Each water jet of a rescue buoy sits in a flooded pocket and has to come out for service. The bed stays in the pocket and holds the jet.

Datum: the pocket's floor (height 0) and the jet's aft mounting face (z = 0, forward positive).
- Floor: 73 mm wide, with 6 mm corner radii. M4 nuts at x = ±22.5 mm, z = 19 and 92 mm.
- Aft: two lugs of the jet bear forward on the bed at z = 0. Their M5 screws come from aft at x = ±22.5 mm, height 21 mm; no spanner reaches behind.
- Forward: the jet's face at z = 108 mm has two 5 mm pins at the same x and height, standing out 6.5 mm.
- Leads and a hose pass at both ends within x = ±15 mm.
- Loads: 130 N thrust; 670 N forward on water entry. Both act near the jet's axis, at height 77 mm.
- Sea water. 1,200 a year.

The jet needs two upright faces 108 mm apart on a flat base, which one folded strip gives. I laser-cut it from 3.04 mm aluminium 5052-H32, which folds well and stands sea water, with an inner bend radius of 3.8 mm. It is 60 mm wide, so it lies flat between the floor's corner radii.

A 30 mm notch in each end leaves two fingers, 15 mm wide and 30 mm high, with leads and hose between them. The aft fingers have 6.4 mm holes for M5 clinch nuts, since no spanner reaches there. The forward ones have 5.4 mm holes, so the jet's pins slide in and only two screws are needed.

On water entry the jet bears on all four fingers, with 168 N each. At a lever of 19.5 mm that is 3.3 N·m on a section modulus of 23 mm³, or about 140 MPa. But the load acts 56 mm above the holes, and this tilting moment of 37.5 N·m, over 108 mm, also lifts each aft finger with 174 N. At the notch's end, 10.5 mm from the finger's middle, that adds 1.8 N·m, which makes about 220 MPa. The alloy yields at about 190 MPa, so the bed as drawn is too weak by some 15%. Before it is made, the sheet must go to 4 mm, with an inner bend radius of 6 mm and M5 screws 12 mm long; the stress is then about 120 MPa.

The model, in CadQuery:

```python
"""Pump bed. Its origin is the middle of the base's underside: x across, y forward, z up from the pocket's floor.
The jet's aft mounting face, z = 0 in the brief, lies at y = -BED_L / 2."""

import cadquery as cq

POCKET_Y = 6
BED_SCREWS = [(x, z) for x in (22.5, -22.5) for z in (105, 178)]  # x from the jet's axis, z from the buoy's tail, as are JOINT_Z and BULKHEAD_Z
CLEAR_M4 = 4.5
AXIS_Y = -71  # the jet's axis, measured from the same zero as the pocket's floor, POCKET_Y
FLOOR = POCKET_Y - AXIS_Y
JOINT_Z = 86
LUG_X = 22.5
LUG_Y = 56
BULKHEAD_Z = 194
PEG_D = 5
BED_T, BED_R, BED_HALF, BED_TOP, FINGER_X = 3.04, 3.8, 30, 47, 15


def channel(width, high, t, r):
    """The section of a bent U that stands on y = 0."""
    half, outer = width / 2, r + t
    return (
        cq.Workplane("YZ")
        .moveTo(-half, high)
        .lineTo(-half, outer)
        .tangentArcPoint((outer - half, 0), relative=False)
        .lineTo(half - outer, 0)
        .tangentArcPoint((half, outer), relative=False)
        .lineTo(half, high)
        .lineTo(half - t, high)
        .lineTo(half - t, outer)
        .tangentArcPoint((half - outer, t), relative=False)
        .lineTo(outer - half, t)
        .tangentArcPoint((t - half, outer), relative=False)
        .lineTo(t - half, high)
        .close()
    )


BED_L, BED_Z, BED_HIGH = BULKHEAD_Z + BED_T - JOINT_Z, (BULKHEAD_Z + BED_T + JOINT_Z) / 2, FLOOR - BED_TOP
BED_HOLES, BED_NOTCH, CLINCH_D = [(x, z - BED_Z) for x, z in BED_SCREWS], 12, 6.4
BED_END_HOLES = ((-1, CLINCH_D), (1, PEG_D + 0.4))

bed = channel(BED_L, BED_HIGH, BED_T, BED_R).extrude(BED_HALF, both=True)

# at each end the leads pass between two fingers
notch_y = BED_L / 2 - BED_NOTCH + 20
for y in (notch_y, -notch_y):
    notch = (
        cq.Workplane("XY")
        .center(0, y)
        .rect(2 * FINGER_X, 40)
        .extrude(BED_HIGH)
        .edges("|Z")
        .fillet(2)
    )
    bed = bed.cut(notch)

bed = bed.cut(cq.Workplane("XY").pushPoints(BED_HOLES).circle(CLEAR_M4 / 2).extrude(BED_HIGH))

for end, d in BED_END_HOLES:
    bed = bed.cut(
        cq.Workplane("XZ", origin=(0, end * BED_L / 2, FLOOR - LUG_Y))
        .pushPoints([(LUG_X, 0), (-LUG_X, 0)])
        .circle(d / 2)
        .extrude(1.5 * BED_T, both=True)
    )

result = bed
```
